- Body-side half of a toy dog's hind leg, bent at the knee, with a wheel at the paw. Datum: hip axis on the seam between the halves; x forward, y up, z away from the dog.
- Outer half: bosses for 2.2 mm tapping screws end at z −3, at (13, −26.5), (60, −22) and (46, −42). Two more end at z −5, at (±5.7, 0).
- Hip hub: flat face at z −8, with a hexagon key 6.4 across flats and 2.8 high. Two long screws come through it at (±5.7, 0) into the outer half.
- Wheel axle: 3 mm steel at (55, −33.6), inner end at z −6.4, turning.
- Loads: 90 N sideways at the wheel; 0.55 N m of swing at the hub.
- Weight here makes a sitting dog tip back, so keep it light.
- 100,000 a year, indoors.

The side pull is what can break this leg: 90 N at 64 mm from the hip is 5.8 N m, and it has to get past the bend of the knee. Thick walls would carry it, but the leg must be light. So the ABS wall is 1.8 mm at the seam and 1.4 mm at the crown, and two ribs 1 mm thick run from the knee's screw, one up the thigh and one down the shin. In a sharp corner between rib and thin wall the side pull can start a crack, so the ribs' roots have a radius of 0.4 mm along both sides.

At the hip a pad 3 mm thick fills the space between the hub's face and the outer half's bosses. The long screws then clamp hub and both halves solidly, and a hexagon hole takes the swing torque off them.

The three leg screws sit in 7 mm tubes with sunk heads, on the side that faces the body. The axle runs in a bored boss with 0.08 mm clearance a side at the blind end, which the draft widens to 0.13 mm at the mouth.

Moulded with the parting at the seam, every tube, rib and bore draws straight out. A lip 0.8 mm thick lines up the outer half.

The part in build123d (millimetres):

```python
"""Rear right inner shell."""

import math
from functools import cache
from build123d import *

LEG_WALL = {"front": 2.3, "rear": 1.8}
THINNING = 0.4  # of the hind shells, from seam to crown
DRAFT = 0.8
PIN_DRAFT = 0.6
SLOPE = math.tan(math.radians(DRAFT))
LIP_T = 0.82
LIP_H = 1.2
GAP = 0.1
CLEAR_R = 1.2
WELL_R = 2.35
TUBE_R = 3.5
WELL_FLOOR = 1.8
JOINT = {"front": (9, -25), "rear": (13, -26.5)}  # elbow and knee, moulded rigid
AXLE = {"front": (37.3, -53), "rear": (55, -33.6)}
SHIN = {
    "front": [(9, -17.5), (16, -20.5), (23, -27), (32, -30), (42, -29.7), (49.5, -33), (53.5, -41), (53, -51), (47.5, -59.8), (38, -63.3), (26, -62), (14, -56), (6, -46), (2, -35), (2.5, -23)],
    "rear": [(13, -18.5), (23, -19.7), (33, -19.5), (43, -16.3), (54, -13.8), (65, -17.5), (72, -27), (72.5, -38), (66, -47.5), (54, -51), (41, -48.5), (28, -42), (16, -35), (7.5, -31), (5.8, -24)],
}
SHIN_IN, SHIN_OUT = {"front": 14.5, "rear": 8.6}, {"front": 11.8, "rear": 10.2}
PAW_Z, PAW_R = {"front": 9.2, "rear": 7.4}, 22.3  # the hollow that the wheel runs in
THIGH_R, THIGH_END_R, THIGH_IN, THIGH_OUT = 15.2, 10.5, 8, 11.2
BARREL_R, BARREL_IN, BARREL_OUT = 10.5, 12, 13
LEG_SCREWS = {"front": [JOINT["front"], (40.3, -35.5), (21.5, -53)], "rear": [JOINT["rear"], (60, -22), (46, -42)]}
LEG_SCREW_Z = {"front": -6.6, "rear": -3}  # where the bosses meet
DISC_SUNK = 0.8
HUB_SCREW_X = 5.7
HUB_KEY = 6.4
HUB_WIRE = 5.6
KNEE_RIB_L = 24
LEG_RIB_T = 1
RIB_ROOT_R = 0.4
HUB_SEAT_R, HUB_SEAT_T = 10, 3  # the pad that the hub is screwed to
AXLE_D = 3
AXLE_BOSS_R = 2.9
AXLE_FROM = {"front": -9.5, "rear": -6.4}
PINION_TEETH = 10
PIN_R = 1
TRAIN_M, TRAIN_TEETH, TRAIN_ANGLES = 0.5, 28, (56, 166, 178, 152)  # from the axle to the motor; the second pinion stands clear of the axle gear's tips
TRAIN_PINION_W = 3.6
TRAIN_STEP = 3.2
TRAIN_TOP = 3.9
TRAIN_PIN_L = 16
SMALL_D, SMALL_FLATS, SMALL_L, SMALL_Z = 15.5, 12, 15, 3.1  # the short can of the flat 030 family
WIRE_GRIP_AT = (3, -17)


def polar(r, angle, start=(0, 0)):
    return start[0] + r * math.cos(math.radians(angle)), start[1] + r * math.sin(math.radians(angle))


TRAIN_AT = [AXLE["front"]]
for angle in TRAIN_ANGLES:
    TRAIN_AT.append(polar(TRAIN_M * (TRAIN_TEETH + PINION_TEETH) / 2, angle, TRAIN_AT[-1]))
TRAIN_Z = [TRAIN_TOP - TRAIN_STEP * k for k in (3, 2, 1, 0)]  # under each wheel, from the axle on
Y = Vector(0, 1, 0)
Z = Vector(0, 0, 1)
SMALL_MOTOR = Pos(*TRAIN_AT[4], SMALL_Z) * Rot(0, 0, TRAIN_ANGLES[3] - 90)  # its leads on +y


def rod(r, z0, z1, at=(0, 0), draft=0.0):
    """A round post or hole along z, of radius r at z0, that widens toward z1 by its draft."""
    plane = Plane((*at, z0), z_dir=(0, 0, math.copysign(1, z1 - z0)))
    return Solid.make_cone(r, r + abs(z1 - z0) * math.tan(math.radians(draft)), abs(z1 - z0), plane) if draft else Solid.make_cylinder(r, abs(z1 - z0), plane)


def brick(x0, x1, y0, y1, z0, z1, draft=0.0):
    """A rib or pocket of these sizes at z0, that widens toward z1 by its draft."""
    (x0, x1), (y0, y1), grow = sorted((x0, x1)), sorted((y0, y1)), abs(z1 - z0) * math.tan(math.radians(draft))
    if not draft:
        return Solid.make_box(x1 - x0, y1 - y0, abs(z1 - z0), Plane((x0, y0, min(z0, z1))))
    return Solid.make_loft([Wire.make_polygon([(x0 - g, y0 - g, z), (x1 + g, y0 - g, z), (x1 + g, y1 + g, z), (x0 - g, y1 + g, z)]) for g, z in ((0, z0), (grow, z1))], ruled=True)


def pad(x, y, length, width, corner, z0, z1, draft=DRAFT):
    """A rounded block of these sizes at z0, that widens toward z1 by its draft."""
    with BuildPart() as block:
        with BuildSketch(Plane((x, y, z0))):
            RectangleRounded(length, width, corner)
        extrude(amount=abs(z1 - z0), dir=(0, 0, z1 - z0), taper=-draft)
    return block.part.solid()


def layer(z0, z1, reach=150):
    return brick(-reach, reach, -reach, reach, z0, z1)


def turned(points):
    """A body of revolution about z from its half section (r, z)."""
    return Solid.revolve(Face(Wire.make_polygon([(r, 0, z) for r, z in points])), 360, Axis.Z)


def hexagon(across, z0, z1, draft=0.0):
    """A hexagon along z with flats toward y, that widens toward z1 by its draft."""
    wider = across + 2 * abs(z1 - z0) * math.tan(math.radians(draft))
    ends = [Wire.make_polygon([(*polar(size / math.sqrt(3), 60 * k), z) for k in range(6)]) for size, z in ((across, z0), (wider, z1))]
    return Solid.make_loft(ends, ruled=True) if draft else Solid.extrude(Face(ends[0]), Z * (z1 - z0))


def well(at, z0, z1):
    """The way for a screw through a floor at z0, and the well of its head, out to z1."""
    way = math.copysign(1, z1 - z0)
    return Pos(*at) * turned([(0, z0 - way * 2), (CLEAR_R, z0 - way * 2), (CLEAR_R, z0 + way * WELL_FLOOR), (WELL_R, z0 + way * WELL_FLOOR), (WELL_R + abs(z1 - z0) * SLOPE, z1), (0, z1)])


def within(body, features):
    """What lies inside body of each feature."""
    return [solid for feature in features for solid in (feature & body).solids()]


def loop(points):
    """A smooth closed line through points."""
    return Wire([Edge.make_spline([Vector(p) for p in points], periodic=True, parameters=list(range(len(points) + 1)))])


def both_sides(half, across=0):
    """The whole of a symmetric outline that starts and ends on its middle line."""
    return [*half, *(tuple(-v if k == across else v for k, v in enumerate(p)) for p in half[-2:0:-1])]


def spaced(points, count):
    """A closed outline as count points at even steps, taken from the middle one of three laps."""
    line = Edge.make_spline([Vector(p) for p in [*points * 3, points[0]]])
    return [line.position_at((1 + k / count) / 3) for k in range(count)]


def drawn_in(ring, by):
    """An anticlockwise outline, moved inward."""
    return [p + Z.cross(ring[(k + 1) % len(ring)] - ring[k - 1]).normalized() * by for k, p in enumerate(ring)]


def seam_band(body, inner, outer, z0, z1, plane=Plane.XY):
    """The lip or rebate of a shell: what lies between two insets of its seam, from z0 to z1 across it."""
    faces = [(plane * Face.make_rect(300, 300) & body(inset)).faces()[0] for inset in (outer, inner)]
    return Solid.extrude(Face(faces[0].outer_wire(), [faces[1].outer_wire()]).translate(plane.z_dir * z0), plane.z_dir * (z1 - z0))


def lip(body, wall, plane=Plane.XY):
    return seam_band(body, wall - 0.05, wall - 0.05 - LIP_T, -0.4, LIP_H, plane)


def pillow(outline, spine, height, top, fullness, side, inset, past):
    """Half a limb on one side of its seam: the outline draws in toward its spine, to the share top, as it rises to height."""
    a, b, outline, height = Vector(spine[0]), Vector(spine[1]), drawn_in(outline, inset), height - inset
    feet = [a + (b - a) * min(max((p - a).dot(b - a) / (b - a).length ** 2, 0), 1) for p in outline]
    reach = sum((p - f).length for p, f in zip(outline, feet)) / len(outline) * (1 - top)
    fine = [(0, -past)] + [(1 - math.cos(t) ** (2 / fullness), height * math.sin(t) ** (2 / fullness)) for t in (math.pi / 2 * k / 200 for k in range(200))] + [(1, height)]
    run = [0]
    for (u, z), (v, w) in zip(fine, fine[1:]):
        run.append(run[-1] + math.hypot((v - u) * reach, w - z))
    rings = []
    for step in (run[-1] * k / 11 for k in range(12)):
        i = min(sum(r <= step for r in run), len(run) - 1)
        drawn, z = (p + (q - p) * (step - run[i - 1]) / (run[i] - run[i - 1]) for p, q in zip(fine[i - 1], fine[i]))
        rings.append([f + (p - f) * (1 - (1 - top) * drawn - 2 * SLOPE * z / (p - f).length) + Z * z * side for p, f in zip(outline, feet)])
    return Solid.make_loft([loop(ring) for ring in rings])


def thigh_outline(leg):
    """A drop from the leg's axis to just past its elbow or knee, and its spine."""
    way = Vector(JOINT[leg]).normalized()
    end, across = Vector(JOINT[leg]).length - 6, Z.cross(way)
    half = [polar(THIGH_R, a) for a in (-90, -60, -30, 0)] + [(THIGH_R - 1.3, end / 2)]
    half += [(u, end + 0.8 * v) for u, v in (polar(THIGH_END_R, a) for a in (10, 50, 90))]
    return spaced([across * -u + way * v for u, v in both_sides(half)], 28), ((0, 0), way * (end - 3))


@cache
def leg_body(leg, side, inset=0.0):
    """Thigh, joint barrel and shin on the outer (1) or inner (-1) side of the seam; it runs a little past the seam."""
    height = BARREL_OUT - inset * (1 + DISC_SUNK / LEG_WALL[leg]) if side > 0 else BARREL_IN - inset
    barrel = rod(BARREL_R - inset, -side, side * height, JOINT[leg], -1.5)
    barrel = barrel.fillet(max(1 - inset, 0.3), [barrel.edges().filter_by(GeomType.CIRCLE).sort_by(Axis.Z)[-1 if side > 0 else 0]])
    spine = JOINT[leg], Vector(AXLE[leg]) + Y * 6
    with BuildPart() as body:
        add(pillow(spaced(SHIN[leg][::-1], 36), spine, *((SHIN_OUT[leg], 0.72, 3.2) if side > 0 else (SHIN_IN[leg], 0.6, 2.9)), side, inset, 2.5))
        if side > 0:
            add(rod(PAW_R + inset, PAW_Z[leg] - inset, 20, AXLE[leg], 12), mode=Mode.SUBTRACT)
        add(pillow(*thigh_outline(leg), *((THIGH_OUT, 0.2, 2.5) if side > 0 else (THIGH_IN, 0.8, 3.6)), side, inset, 2))
        add(barrel)
    return body.part.solid()


def leg_half(leg, side):
    """The wall of a shell; in an outer shell it stands square on the flat of the paw, and that corner is rounded inside."""
    wall, thinner, room = LEG_WALL[leg], THINNING * (leg == "rear"), leg_body(leg, side, LEG_WALL[leg])
    if side > 0:
        paw = room.faces().filter_by(Plane.XY).sort_by_distance((*AXLE[leg], PAW_Z[leg]))[0]
        room = room.fillet((wall - thinner) / 2, paw.edges().filter_by(GeomType.BSPLINE))
    with BuildPart() as half:
        add(leg_body(leg, side) & layer(0, 30 * side))
        add(Pos(0, 0, side * thinner) * room, mode=Mode.SUBTRACT)
    return half.part


def knee_ribs(side, start):
    """In a hind leg, from the knee's boss up the thigh and down the shin: they carry a side load past the barrel."""
    knee, ribs = Vector(JOINT["rear"]), []
    for end in (Vector(0, 0), Vector(AXLE["rear"])):
        along = Pos(knee) * Rot(0, 0, math.degrees(math.atan2((end - knee).Y, (end - knee).X)))
        ribs.append(along * brick(start, KNEE_RIB_L, -LEG_RIB_T / 2, LEG_RIB_T / 2, side * GAP, side * 20, PIN_DRAFT))
    return ribs


def motor_outline(grow):
    with BuildSketch() as outline:
        Circle(SMALL_D / 2 + grow)
        Rectangle(SMALL_D + 9, SMALL_FLATS + 2 * grow, mode=Mode.INTERSECT)
    return outline.sketch


@cache
def inner_shell(leg):
    """The inner shell of a right leg: screw wells, the keyed seat of the hub, and in front the cradle of the wheel drive."""
    body, meet = (lambda inset: leg_body(leg, -1, inset)), LEG_SCREW_Z[leg]
    inside = [rod(TUBE_R, meet, -20, at, DRAFT) for at in LEG_SCREWS[leg]] + [rod(HUB_SEAT_R, HUB_SEAT_T - THIGH_IN, -20, draft=20)]
    inside.append(rod(AXLE_BOSS_R, TRAIN_Z[0] - 0.6 if leg == "front" else -2, -20, AXLE[leg], DRAFT))
    holes = [well(at, meet, -20) for at in LEG_SCREWS[leg]] + [hexagon(HUB_KEY + GAP, -THIGH_IN - 1, -4)] + [rod(CLEAR_R, -THIGH_IN - 1, -4, (x, 0)) for x in (-HUB_SCREW_X, HUB_SCREW_X)]
    holes.append(rod(AXLE_D / 2 + 0.08, AXLE_FROM[leg] - 0.2, 0, AXLE[leg], PIN_DRAFT))
    if leg == "front":
        with BuildPart() as cradle:
            extrude(Pos(0, 0, -SMALL_L + 6) * motor_outline(1.7), amount=-9, taper=-DRAFT)
            add(brick(-4.2, 4.2, 4, 10, -SMALL_L, 0, DRAFT), mode=Mode.SUBTRACT)
        inside += [SMALL_MOTOR * cradle.part, *(rod(1, -0.5, -20, (WIRE_GRIP_AT[0] + x, WIRE_GRIP_AT[1]), DRAFT) for x in (-2, 2))]  # the motor's wires wedge between two posts
        inside += [rod(1.95, z - TRAIN_PINION_W - 0.15, -20, at, 0.6) for at, z in zip(TRAIN_AT[1:4], TRAIN_Z[1:])]
        holes += [rod(PIN_R + 0.01, -TRAIN_PIN_L / 2 - GAP, 1, at, PIN_DRAFT) for at in TRAIN_AT[1:4]]
        with BuildPart() as seat:
            extrude(Pos(0, 0, -SMALL_L) * motor_outline(0.05), amount=7, taper=-0.6)
            add(rod(2.6, -SMALL_L - 0.9, -SMALL_L + 1))
        holes.append(SMALL_MOTOR * seat.part)
        holes.append(pad(0, -HUB_WIRE + 0.6, 3.6, 4.6, 1.2, -THIGH_IN - 1, -4, 0))
    ribs = within(body(1), knee_ribs(-1, WELL_R + 0.4)) if leg == "rear" else []
    with BuildPart() as shell:
        add(leg_half(leg, -1))
        for rib in ribs:  # the thin wall would crack along a sharp root
            add(rib)
            fillet([root for root in shell.edges(Select.NEW) if root.length > 4 * LEG_RIB_T], RIB_ROOT_R)
        add(within(body(1), inside))
        add(lip(body, LEG_WALL[leg]))
        for hole in holes:
            add(hole, mode=Mode.SUBTRACT)
    return shell.part


shell = inner_shell("rear")
side = -1

with BuildPart() as piece:
    add(shell)
    if side > 0:
        mirror(about=Plane.XY, mode=Mode.REPLACE)

result = piece.part
```
